- Job: tie the front and rear cross tubes of a washer's upper frame together on one side, and hold that frame down on its stand.
- Datum: y = 0 at the cabinet's front corners, z = 0 on the stand's rail.
- The cross tubes are 25 x 25 mm and also lie on the rail. Their facing sides are at y = 53 and y = 385.
- The rail is flat, 40 mm wide, and runs under the whole part.
- Two M12 bolts come up through the rail at y = 100 and 338. They screw into tapped bushes of 18 mm outside diameter and 25 mm length, which this part holds.
- The rail supports up to 495 N on this side: half of a full 60 kg washer, plus 200 N on its grate.
- Damp air and drips of cleaner.
- 6,000 pieces a year.

Because the rail supports this member all along, the weight presses on it but doesn't bend it. What it must do is keep the cross tubes apart and give two M12 bolts a firm hold.

I take S235 tube, 25 x 25 x 1.5 mm, the same height as the cross tubes, so all four members lie level on the rails. It is sawn to 332 mm and fits between them with square ends for welding.

A thread cut in the wall itself would be useless: 1.5 mm is less than one M12 pitch of 1.75 mm. The tapped bushes give 25 mm of thread. They reach from the bottom face to the top face, so the bolts can't squeeze the tube.

Each bush sits in 18.1 mm holes through both walls. A 1 mm countersink takes the weld, which is dressed flush so that the tube still lies flat on the rail.

Without a vent, the hot air shut inside can blow through the last weld once the ends and bushes are welded all round. So the tube has a 5 mm hole low in one side wall, midway between the bushes; the rail would cover one in the bottom. One hole serves the whole tube, as each bush leaves 2 mm free on either side for the air to pass.

The part in FreeCAD (millimetres):

```python
"""Side tube. Origin: its middle, at the brief's y = 219 and 12.5 over the rail."""

import FreeCAD as App
import Part
from FreeCAD import Vector

TUBE_WALL = 1.5
TUBE_R = 3  # outside corner of the square tubes
DEPTH = 438
FRAME_TUBE, FRAME_IN = 25, 40.5  # the cross tubes' axes from front and rear
LEG_BOLT_Y = (100, 338)  # M12
LEG_SLEEVE = (14, 18)
SLEEVE_PLAY = 0.1
WELD_CHAMFER = 1  # round each sleeve, so that its weld can be dressed flush
VENT_D = 5  # lets hot air out during welding
Z = Vector(0, 0, 1)
SIDES = (-1, 1)


def sleeve_seats(tube, points, d, along, across, walls=SIDES):
    """Holes through the walls of a tube for sleeves of diameter d, countersunk for the welds."""
    r = (d + SLEEVE_PLAY) / 2
    for p in points:
        for s in walls:
            start, inward = p + along * (s * across / 2), along * -s
            tube = tube.cut(Part.makeCylinder(r, 2 * TUBE_WALL, start, inward))
            tube = tube.cut(Part.makeCone(r + WELD_CHAMFER, r, WELD_CHAMFER, start, inward))
    return tube


def rounded_bar(w, h, r, length):
    """A bar along y, centred on the origin, with its long edges rounded."""
    bar = Part.makeBox(w, length, h, Vector(-w / 2, -length / 2, -h / 2))
    return bar.makeFillet(r, [e for e in bar.Edges if e.BoundBox.YLength > length / 2])


def square_tube(w, h, length):
    outside = rounded_bar(w, h, TUBE_R, length)
    inside = rounded_bar(w - 2 * TUBE_WALL, h - 2 * TUBE_WALL, TUBE_R - TUBE_WALL, length)
    return outside.cut(inside)


tube = square_tube(FRAME_TUBE, FRAME_TUBE, DEPTH - 2 * FRAME_IN - FRAME_TUBE)
tube = sleeve_seats(tube, [Vector(0, y - DEPTH / 2, 0) for y in LEG_BOLT_Y], LEG_SLEEVE[1], Z, FRAME_TUBE)
vent = Vector(FRAME_TUBE / 2 - 2 * TUBE_WALL, 0, -FRAME_TUBE / 4)  # low in one side wall, clear of the rail
tube = tube.cut(Part.makeCylinder(VENT_D / 2, 4 * TUBE_WALL, vent, Vector(1, 0, 0)))

result = tube.removeSplitter()
Part.show(result)
```
